- Drives the input shaft of a reducer, ratio 81, in a robot's wrist.
- The shaft: 13.99 diameter, shoulder at z = 0, circlip groove at z = 14, key 5 wide and 13 long between them, its top 9 from the axis. Its inner end can't be backed up, so nothing may be pressed or hammered on.
- The mating idler: 73 teeth, module 2, at z = 1 to 13, with 128 mm between centres.
- Torque 15 N m rated and 27 N m peak; 1,620 rpm at full speed.
- Room: 110 mm radius round the shaft; a cover stands at z = 19.
- Greased or oiled, closed off from dust.
- Needed: 1,500 a year.

The centres give the tooth count: 128 − 73 = 55 at module 2. The tip diameter of 114 sits well inside the room.

Width is 14 mm, exactly from shoulder to circlip, so the wheel needs no hub or spacer. It also overlaps the 12 mm idler by 1 mm on each side.

As it can't be pressed on, the bore is 14.00, a hand push fit with 0.01 mm of play. The key takes the torque: 27 / 0.007 = 3.9 kN at peak, spread over its 13 mm.

Tooth force is only 27 / 0.055 = 490 N, but the wheel turns fast and reverses. Hence 16MnCr5, hobbed, case-hardened and ground.

Teeth are thinned by 0.12 mm for easy running. With the idler thinned as much, the mesh has 0.24 mm of play, or 15 minutes of arc here. The reducer divides it by 81.

CAD program (CadQuery, mm):

```python
"""Bend wheel."""

import math
import cadquery as cq

EDGE = 0.5  # chamfer on turned corners
BACKLASH = 0.12


def polar(radius, angle, centre=(0, 0)):
    return (centre[0] + radius * math.cos(math.radians(angle)), centre[1] + radius * math.sin(math.radians(angle)))


BEND_WHEEL = (2, 55, 14)  # module, teeth, width


def tip_d(module, teeth):
    return module * (teeth + 2)


def toothed(module, teeth, width, backlash=BACKLASH):
    """The gaps that a 20 degree rack rolls out, the first on +x."""
    m, pitch_r, slope = module, module * teeth / 2, math.tan(math.radians(20))
    flank = lambda depth: math.pi * m / 4 + backlash / 2 - depth * slope
    rack = [(depth, flank(depth)) for depth in (m * k / 20 for k in range(-24, 23))]
    rack += [polar(0.2 * m, a, (1.05 * m, flank(1.05 * m) - 0.2 * m / math.cos(math.radians(20)))) for a in range(0, 71, 10)]

    def side(r):
        reach = [(pitch_r - depth, w, math.sqrt(max(r * r - (pitch_r - depth) ** 2, 0))) for depth, w in rack if pitch_r - depth <= r + 1e-9]
        return r, math.degrees(max(math.atan2(s * way, h) - (s * way - w) / pitch_r for h, w, s in reach for way in (1, -1)))

    half = [side(pitch_r + m * k) for k in (-1.25, -1.2, -1.05, -0.8, -0.4, 0.1, 0.6, 1.1)]
    pitch = 360 / teeth
    outline = cq.Workplane("XY").moveTo(*polar(half[-1][0], -half[-1][1]))
    for k in range(teeth):
        right, left, following = ([polar(r, n * pitch + way * a) for r, a in half] for n, way in ((k, -1), (k, 1), (k + 1, -1)))
        outline = (
            outline.spline(right[-2::-1], includeCurrent=True)
            .lineTo(*left[0])
            .spline(left[1:], includeCurrent=True)
            .lineTo(*following[-1])
        )
    return outline.close().extrude(width)


def keyway_reach(d, key):
    return d / 2 + key[1] * 0.4 + 0.3


BEND_KEY, BEND_SHAFT_D = (5, 5, 14), 14
module, teeth, width = BEND_WHEEL
key = BEND_KEY

blank = (
    cq.Workplane("XY")
    .circle(tip_d(module, teeth) / 2)
    .circle(BEND_SHAFT_D / 2)
    .extrude(width)
    .edges("%CIRCLE")
    .chamfer(EDGE)
)
keyway = cq.Workplane("XY").box(keyway_reach(BEND_SHAFT_D, key), key[0], width, centered=(False, True, False))

result = blank.intersect(toothed(module, teeth, width)).cut(keyway)
```
